A vial carousel's bearing and motor need a stand over the chassis floor, with the drive wheel running underneath. Datum: carousel axis, x right, y rear; z from the bench; mm.
- Floor at z 12.5. M4 screws come up through it at x ±63, y -42, 80 and 210.
- Bearing housing on top at z 42: pilot 31.8 across, three M4 screws on radius 23.5 at 60°, 180° and 300°.
- Wheel with belt, 94 across, turns on the axis between z 18 and 28. Its hub, 24 across, rises to 38, and a neck of 16.5 to 40. A pin in the wheel, on radius 36, rises to 35 and trips the home sensor.
- Motor plate, 64 x 44, on top at (0, 192), M4 screws at x ±24. Its pulley, 25 across, goes in from above and moves ±2 along y to tension the belt. Two screw heads, 5.5 across, hang 3 under the plate, 13 before and behind the shaft, and move with it.
- Home sensor hangs below, M3 at (0, -45.5).
- A pan's four legs stand on top at (±38, -42) and (±38, 110), screwed from below.
- Loads: 2.6 kg on the bearing, 38 N of belt pull.
- Dry interior; 800 a year.

Bearing and motor must keep their distance under belt pull, so both stand on one piece: a hat section 276 long, folded from 2 mm galvanised steel. It stays inside the case, so the zinc is enough and no paint is needed. Laser and brake need no special tool at this volume.

The top is 108 wide, which leaves 104 between the legs: 5 mm beside the belt on each side. The feet turn outward by 16, where the floor's screws can reach them. That leaves 7 from the middle of each M4 nut to the foot's edge, about what a pressed-in M4 nut needs; feet of 15 would leave 6, and the edge would bulge and the nut hold less. On the right, 0.9 is left to the needle unit's stand. That stand's feet are 15 wide and its nuts sit 6 from the edge, so its designer is asked to make them 16 too. Less than 0.1 would then be left, so the stand's near corner is to be cut off by 3 x 3 as well, which leaves 1.7.

A 32 mm hole takes the housing's pilot. Pressed-in nuts hold housing, motor plate, sensor and feet, because a 2 mm sheet gives an M4 thread too few turns and loose nuts would have to be held from the other side. The pan's legs get plain 4.5 holes. A window of 28 x 38 lets the motor lift out with its pulley on; its length follows the tensioning direction.

The model, in build123d:

```python
"""Bridge."""

import math
from build123d import *

FOOT_H = 11
SHEET = 1.5
BRACKET_T = 2
DECK = FOOT_H + SHEET
FORK_EAR = 9.5
RISER_FLANGE = 16  # leaves 7 from the middle of an M4 clinch nut to the edge
SEGMENTS = 3
BRIDGE_Z = 42
BRIDGE_HALF = 54
BRIDGE_Y = (-54, 222)
HOUSING_PITCH_R = 23.5
MOTOR_PLATE_PITCH = 48
WHEEL_FLAG_R = 36
DRIVE_CENTRES = 192
PAN_LEGS = [(x, y) for x in (-38, 38) for y in (-42, 110)]
CLEAR = {3: 3.4, 4: 4.5, 5: 5.5, 8: 9}
CLINCH = {3: 4.2, 4: 5.4}
CUT = Mode.SUBTRACT
STANDING = (Align.CENTER, Align.CENTER, Align.MIN)
UP = (0, 0, 1)
RIGHT = (1, 0, 0)
BACK = (0, 1, 0)


def tan(degrees):
    return math.tan(math.radians(degrees))


def polar(r, degrees):
    return r * math.cos(math.radians(degrees)), r * math.sin(math.radians(degrees))


def pair(spot, pitch):
    return [(spot[0] + side * pitch / 2, spot[1]) for side in (-1, 1)]


def point(axis, level, spot):
    """The point at a level along an axis; spot holds the other two coordinates, in the order x, y, z."""
    return {"x": (level, *spot), "y": (spot[0], level, spot[1]), "z": (*spot, level)}[axis]


def seat(at, way):
    """A place whose z points along way."""
    return Plane(at, x_dir=BACK if abs(way[0]) == 1 else RIGHT, z_dir=way).location


def outline(corners, radius=0):
    """A polygon; a corner's third number is its own radius."""
    with BuildSketch() as sketch:
        with BuildLine():
            Polyline([c[:2] for c in corners], close=True)
        make_face()
        for corner in corners:
            if r := corner[2] if len(corner) > 2 else radius:
                fillet(sketch.vertices().sort_by_distance((*corner[:2], 0))[0], r)
    return sketch.sketch


def windows(size, spots, radius=0):
    with BuildSketch() as sketch:
        with Locations(*spots):
            RectangleRounded(*size, radius) if radius else Rectangle(*size)
    return sketch.sketch


def folded(path, t):
    """The section of a sheet that lies to the left of a right-angled path, bent with an inside radius of t."""
    ways = [(Vector(b) - Vector(a)).normalized() for a, b in zip(path, path[1:])]
    right, left = [], []
    for at, before, after in zip(path, [ways[0], *ways], [*ways, ways[-1]]):
        turn = round(before.cross(after).Z)
        inner = Vector(at) + Vector(UP).cross(before + after if turn else before) * t
        right.append((*at, {1: 2 * t, 0: 0, -1: t}[turn]))
        left.append((inner.X, inner.Y, {1: t, 0: 0, -1: 2 * t}[turn]))
    return outline(right + left[::-1])


def prism(axis, span, sketch, mode=Mode.ADD, taper=0):
    """Extrudes a sketch along x, y or z, from one level to another."""
    plane = {"x": Plane.YZ, "y": Plane.XZ, "z": Plane.XY}[axis]
    way = Vector(point(axis, math.copysign(1, span[1] - span[0]), (0, 0)))
    faces = (Pos(point(axis, span[0], (0, 0))) * plane.location * sketch).faces()
    extrude([f if f.normal_at().dot(way) > 0 else -f for f in faces], abs(span[1] - span[0]), taper=taper, mode=mode)


def rounds(axis, span, d, spots=((0, 0),), mode=Mode.ADD, taper=0):
    length, way = abs(span[1] - span[0]), point(axis, math.copysign(1, span[1] - span[0]), (0, 0))
    with Locations(*(seat(point(axis, span[0], spot), way) for spot in spots)):
        if taper:
            Cone(d / 2, d / 2 - length * tan(taper), length, align=STANDING, mode=mode)
        else:
            Cylinder(d / 2, length, align=STANDING, mode=mode)


def holes(axis, span, d, spots=((0, 0),), sink=0):
    """Holes from the first level to the second; sink is the diameter of a countersink or lead-in at the mouth."""
    rounds(axis, span, d, spots, CUT)
    if sink:
        rounds(axis, (span[0], span[0] + math.copysign((sink - d) / 2, span[1] - span[0])), sink, spots, CUT, 45)


BRIDGE_FEET = [(side * (BRIDGE_HALF + 9), y) for side in (-1, 1) for y in (BRIDGE_Y[0] + 12, 80, BRIDGE_Y[1] - 12)]


def hat(span, top):
    """The section of a bracket that stands on the chassis's floor."""
    (a, b), low = span, DECK + BRACKET_T
    return folded([(b + RISER_FLANGE, low), (b, low), (b, top), (a, top), (a, low), (a - RISER_FLANGE, low)], BRACKET_T)


ARMS = [360 / SEGMENTS * k for k in range(SEGMENTS)]
HOUSING_SCREWS = [polar(HOUSING_PITCH_R, 60 + turn) for turn in ARMS]
MOTOR_PLATE_SCREWS, HOME_SCREW = pair((0, DRIVE_CENTRES), MOTOR_PLATE_PITCH), (0, -WHEEL_FLAG_R - FORK_EAR)

top = (BRIDGE_Z, BRIDGE_Z - BRACKET_T)
with BuildPart() as bridge:
    prism("y", BRIDGE_Y, hat((-BRIDGE_HALF, BRIDGE_HALF), BRIDGE_Z))
    holes("z", (DECK, DECK + BRACKET_T), CLINCH[4], BRIDGE_FEET)
    holes("z", top, 32)
    holes("z", top, CLINCH[4], HOUSING_SCREWS + MOTOR_PLATE_SCREWS)
    holes("z", top, CLINCH[3], [HOME_SCREW])
    holes("z", top, CLEAR[4], PAN_LEGS)
    prism("z", top, windows((28, 38), [(0, DRIVE_CENTRES)], 6), CUT)  # the motor lifts out with its pulley

result = bridge.part
```
